Under the front of a mobile robot hangs a steel ledge with a scanner and an anti-tip roller. Two of these parts, side by side, hold the ledge 12.7 mm below the floor plate.

Taking the rear bolt as datum, with x forward:

- Two M6 bolts, at x = 0 and 50, come up through the ledge and this part into threads in the floor plate.
- The ledge's rear edge is at x = -15.
- The roller is at x = 141. When the robot tips forward it pushes up with as much as 250 N, shared by both parts.

Faces above and below are flat. The part must keep the ledge parallel to the floor plate and spread the load beyond the front bolt. Indoors, near the floor, wiped with damp cloths. 80 a year.

This is a spacer under pressure, so a stock size does most of the work: flat bar of 25.4 x 12.7 mm gives the 12.7 mm gap without machining its faces. 6061-T6 is stiff enough and, anodised, stands damp cloths.

Each piece is sawn 80 mm long, from the ledge's rear edge to 15 mm beyond the front bolt. When the roller pushes up, the ledge pivots on that front end, 65 mm ahead of the rear bolt. The end then carries 250 × 141/65 = 540 N, or 270 N for each bar, which is little for a bar 25.4 mm wide. The rear bolt is pulled with about 150 N.

Two plain 6.6 mm holes, 50 mm apart, let the M6 bolts through. The floor plate has the threads, so the bar needs none. It is symmetrical and can't be fitted the wrong way round.

The model, in build123d:

```python
"""Ledge bar.

The origin is in the middle of the underside, which lies on the ledge; x is forward, and the rear bolt is at x = -25.
"""

from functools import cache
from build123d import *

CLEAR = {2: 2.4, 2.5: 2.9, 3: 3.4, 4: 4.5, 5: 5.5, 6: 6.6, 8: 9}
LEDGE_BAR = (25.4, 12.7)
LEDGE_BAR_X = (20, 100)
LEDGE_BOLT_X = (35, 85)


def on_z(points, z, way=1):
    return [Location(Plane((x, y, z), x_dir=(1, 0, 0), z_dir=(0, 0, way))) for x, y in points]


def grid(xs, ys):
    return [(x, y) for x in xs for y in ys]


def pair(size, middle=0):
    return (middle - size / 2, middle + size / 2)


def outline(points, radius=0, plane=Plane.XY):
    """A polygon; radius rounds all corners, or those that a {corner: radius} names."""
    with BuildSketch(plane) as sketch:
        Polygon(*points, align=None)
        for corner, r in (radius if isinstance(radius, dict) else dict.fromkeys(points, radius)).items():
            if r:
                fillet(sketch.vertices().sort_by_distance(Vector(corner))[0], r)
    return sketch.sketch


def half_section(points):
    """The section of a round piece about z, from (radius, z) points."""
    return outline(points, plane=Plane.XZ)


@cache
def hole_shape(*points):
    with BuildPart() as shape:
        revolve(half_section([(0, 0), *points]), Axis.Z)
    return shape.part


def hole(places, *points):
    shape = hole_shape(*points)
    with Locations(*places):
        add(shape, mode=Mode.SUBTRACT)


def drilled(places, d, depth):
    """A plain hole; a thread that goes right through is drawn so, at its major diameter."""
    hole(places, (d / 2, 0), (d / 2, -depth), (0, -depth))


def block(xs, ys, zs, mode=Mode.ADD):
    with Locations((sum(xs) / 2, sum(ys) / 2, sum(zs) / 2)):
        Box(abs(xs[1] - xs[0]), abs(ys[1] - ys[0]), abs(zs[1] - zs[0]), mode=mode)


@cache
def make_ledge_bar():
    with BuildPart() as bar:
        block(pair(LEDGE_BAR_X[1] - LEDGE_BAR_X[0]), pair(LEDGE_BAR[0]), (0, LEDGE_BAR[1]))
        drilled(on_z(grid(pair(LEDGE_BOLT_X[1] - LEDGE_BOLT_X[0]), [0]), LEDGE_BAR[1]), CLEAR[6], LEDGE_BAR[1])
    return bar.part


result = make_ledge_bar()
```
